The camera of a handheld gimbal rides on this bracket, which hangs from the tilt motor. Measure from the tilt axis and the motor's outer face.

- Motor side: a dovetail rail on that face, 28 mm wide, 60-degree flanks, 6 mm high, from 41 mm below the axis to 16 mm above. The bracket slides 23 mm along it and is locked by a 34 mm jaw with an M3 stud. An M3 set screw through the bracket, 10 mm below the axis as drawn, stands in a slot in the rail and ends the slide 3 mm up and 20 mm down.
- Camera side: a clamp 34 mm wide sits 37 mm below the axis. Its centre moves from 46.5 to 88.5 mm out from the motor face. An M3 stud goes down through the bracket to a lever with a 9 mm washer.
- Users need to find a balance setting again.
- A motion sensor board, 25.4 x 30.4 x 0.8 mm with 2.5 mm corner radii and four M2 screws 20 x 25 mm apart, must sit square to the axes, with parts under 3.5 mm high and a 1.5 mm lead in a 2.6 mm sleeve.
- Worst load: 25 N, 72 mm from the motor face.
- 1,000 a year, dry outdoor use.

An L milled from one block of 6061-T6 keeps camera and sensor square to the motor, with no joint to loosen.

The short leg has the dovetail groove, open on one side for the jaw. The floor is 6.5 mm thick and 39 mm wide. A slot 3.4 mm wide and 45 mm long gives the stud its 42 mm of travel. Around it a recess 34.4 mm wide and 0.5 mm deep keeps the clamp from twisting, and 29 engraved marks at 1.6 mm record its place. The bracket's own 23 mm slide can be found again only with marks on the rail, read at the end of the short leg, which is left sharp and travels from 1 mm above the axis to 22 mm below. The rail's designer is asked for 15 marks on the rail's face, engraved like the floor's but 3 mm long, at 1.6 mm from 1 mm above the axis to 21.4 mm below. They start at the edge away from the jaw. Until the rail has them, that setting can't be found again.

The sensor goes under the floor near the leg, in a 4.5 mm pocket with a 0.7 mm deep seat that squares the board. This is the weak section: 25 N x 57 mm = 1.4 N m. The 15 mm of thicker metal left beside the pocket and its screw holes carries it alone at about 17 MPa. A groove leads the sensor's cable in from the motor side.

The part in build123d (millimetres):

```python
"""Cradle: origin on the tilt axis at the motor's outer face; x runs up, z out from the motor."""

import math
from build123d import *

PITCH = {2: 0.4, 2.5: 0.45, 3: 0.5, 4: 0.7, 5: 0.8}
FLANK = 60
RAIL_H, RAIL_LAND, RAIL_HALF = 6, 0.5, 14
CLAMP_H, LIP_GAP, LEDGE = 14, 0.7, 12
JAW_L = 34
JAW_HEEL = 2.1
JAW_PLAY = 0.3
STUD_X = 6
STUD_Z = 9
STUD_TAP = 8.2
PLATE_TRAVEL = (-2, 40)
TILT_KEY_X = -10
CRADLE_HALF, CRADLE_UNDER, CRADLE_T, CRADLE_L = 19.5, -43, 6.5, 93.5
CRADLE_LEG_END, TILT_JAW_X, CRADLE_BEND, CRADLE_CORNER = -2, -18, 5.6, 5   # the leg's end stays sharp: it points to the rail's marks
CRADLE_RECESS = (34.4, 38, 0.5)
PLATE_CLAMP_Z = 86.5
TICKS, TICK_PITCH, TICK_FROM, TICK_LENGTHS = 29, 1.6, 40, (6.5, 4, 4, 4)
TICK = (0.82, 0.2, 0.6)                                    # width, depth, margin
SENSOR_BAY, SENSOR_Z, SENSOR_DEPTH = (21, 20), 25.5, 4.5
SENSOR = (25.4, 30.4)
SENSOR_SEAT = (0.1, 0.7)                                   # play and depth of the seat that squares the board to the axes
SENSOR_SCREWS = (10, 12.5)
LEAD_GROOVE = (2.8, 2.3)                                   # the board squeezes the lead's sleeve in it
TOP = (Align.CENTER, Align.CENTER, Align.MAX)
RUN = 1 / math.tan(math.radians(FLANK))


def outline(points, radius=0):
    """A face through the points; radius rounds all corners, or those that a dictionary names by number."""
    with BuildSketch(mode=Mode.PRIVATE) as sketch:
        turn = sum(a[0] * b[1] - a[1] * b[0] for a, b in zip(points, [*points[1:], points[0]]))
        Polygon(*(points if turn > 0 else points[::-1]), align=None)
        for k, r in (radius if isinstance(radius, dict) else dict.fromkeys(range(len(points)), radius)).items():
            if r:
                fillet(sketch.vertices().sort_by_distance((*points[k], 0))[0], r)
    return sketch.sketch


def span(x0, x1, y0, y1, radius=0):
    return outline([(x0, y0), (x1, y0), (x1, y1), (x0, y1)], radius)


def tapped(d, depth):
    """A blind thread with its core hole, down from each location."""
    Cylinder(d / 2, depth, align=TOP, mode=Mode.SUBTRACT)
    Cylinder((d - PITCH[d]) / 2, depth + 2 * PITCH[d], align=TOP, mode=Mode.SUBTRACT)


def bored(d, depth):
    Cylinder(d / 2, depth, align=TOP, mode=Mode.SUBTRACT)


def facing(origin, normal, x_dir=None):
    return Location(Plane(origin, x_dir, normal) if x_dir else Plane(origin, z_dir=normal))


def flank_y(half, z):
    return half - (RAIL_H - RAIL_LAND - z) * RUN


def cut_groove(at, half, x0, x1):
    """The dovetail groove of a clamp, open toward the jaw."""
    section = outline([(-30, -1), (flank_y(half, -1), -1), (flank_y(half, RAIL_H), RAIL_H), (-30, RAIL_H)])
    extrude(at * (Plane.YZ.offset(x0) * section), x1 - x0, mode=Mode.SUBTRACT)


def cut_jaw_seat(at, half, x0, x1, stud=True):
    """The ledge that a jaw hooks over, and the thread of its stud."""
    side, heel = JAW_PLAY - half, JAW_HEEL - half
    section = outline([(-30, -1), (side, -1), (side, LEDGE), (heel, LEDGE), (heel, CLAMP_H + 8), (-30, CLAMP_H + 8)])
    extrude(at * (Plane.YZ.offset(x0) * section), x1 - x0, mode=Mode.SUBTRACT)
    if stud:
        with Locations(at * facing((STUD_X, side, STUD_Z), (0, -1, 0))):
            tapped(3, STUD_TAP)


TILT_CLAMP = Pos(TILT_JAW_X, 0, 0)
CRADLE_TOP = CRADLE_UNDER + CRADLE_T
CRADLE_SEAT = facing((CRADLE_TOP, 0, 0), (1, 0, 0), (0, 1, 0))       # x across, y along the cradle
CRADLE_BACK = facing((CRADLE_UNDER, 0, SENSOR_Z), (-1, 0, 0), (0, 0, 1))
SENSOR_PATTERN = [(sx * SENSOR_SCREWS[0], sy * SENSOR_SCREWS[1]) for sx in (1, -1) for sy in (1, -1)]

width, start, depth = CRADLE_RECESS
with BuildPart() as cradle:
    side = [(CRADLE_LEG_END, LIP_GAP), (CRADLE_LEG_END, CLAMP_H), (CRADLE_TOP, CLAMP_H), (CRADLE_TOP, CRADLE_L), (CRADLE_UNDER, CRADLE_L), (CRADLE_UNDER, LIP_GAP)]
    extrude(Plane.XZ * outline(side, {2: CRADLE_BEND, 5: 3}), CRADLE_HALF, both=True)
    fillet(cradle.edges().filter_by(Axis.X).group_by(Axis.Z)[-1], CRADLE_CORNER)
    cut_groove(TILT_CLAMP, RAIL_HALF, -JAW_L, JAW_L)
    cut_jaw_seat(TILT_CLAMP, RAIL_HALF, CRADLE_TOP - TILT_JAW_X, JAW_L)
    with Locations((TILT_KEY_X, 0, CLAMP_H)):
        bored(3, CLAMP_H)
    extrude(CRADLE_SEAT * span(-width / 2, width / 2, start, CRADLE_L + 5, 1.7), -depth, mode=Mode.SUBTRACT)
    with BuildSketch(CRADLE_SEAT):
        with Locations((0, PLATE_CLAMP_Z - sum(PLATE_TRAVEL) / 2)):
            SlotOverall(PLATE_TRAVEL[1] - PLATE_TRAVEL[0] + 3, 3.4, rotation=90)
    extrude(amount=-CRADLE_T, mode=Mode.SUBTRACT)
    with BuildSketch(CRADLE_SEAT):
        for k in range(TICKS):
            length = TICK_LENGTHS[k % len(TICK_LENGTHS)]
            with Locations((TICK[2] - width / 2 + length / 2, TICK_FROM + k * TICK_PITCH)):
                SlotOverall(length, TICK[0])
    extrude(amount=-depth - TICK[1], mode=Mode.SUBTRACT)
    extrude(CRADLE_BACK * span(-SENSOR_BAY[0] / 2, SENSOR_BAY[0] / 2, -SENSOR_BAY[1] / 2, SENSOR_BAY[1] / 2, 2.5), -SENSOR_DEPTH, mode=Mode.SUBTRACT)
    extrude(CRADLE_BACK * span(-SENSOR_Z, 0, -LEAD_GROOVE[0] / 2, LEAD_GROOVE[0] / 2), -SENSOR_SEAT[1] - LEAD_GROOVE[1], mode=Mode.SUBTRACT)
    with BuildSketch(CRADLE_BACK):
        RectangleRounded(SENSOR[0] + 2 * SENSOR_SEAT[0], SENSOR[1] + 2 * SENSOR_SEAT[0], 2)
    extrude(amount=-SENSOR_SEAT[1], mode=Mode.SUBTRACT)
    with Locations(*[CRADLE_BACK * Pos(x, y, -SENSOR_SEAT[1]) for x, y in SENSOR_PATTERN]):
        tapped(2, 4)

result = cradle.part
```
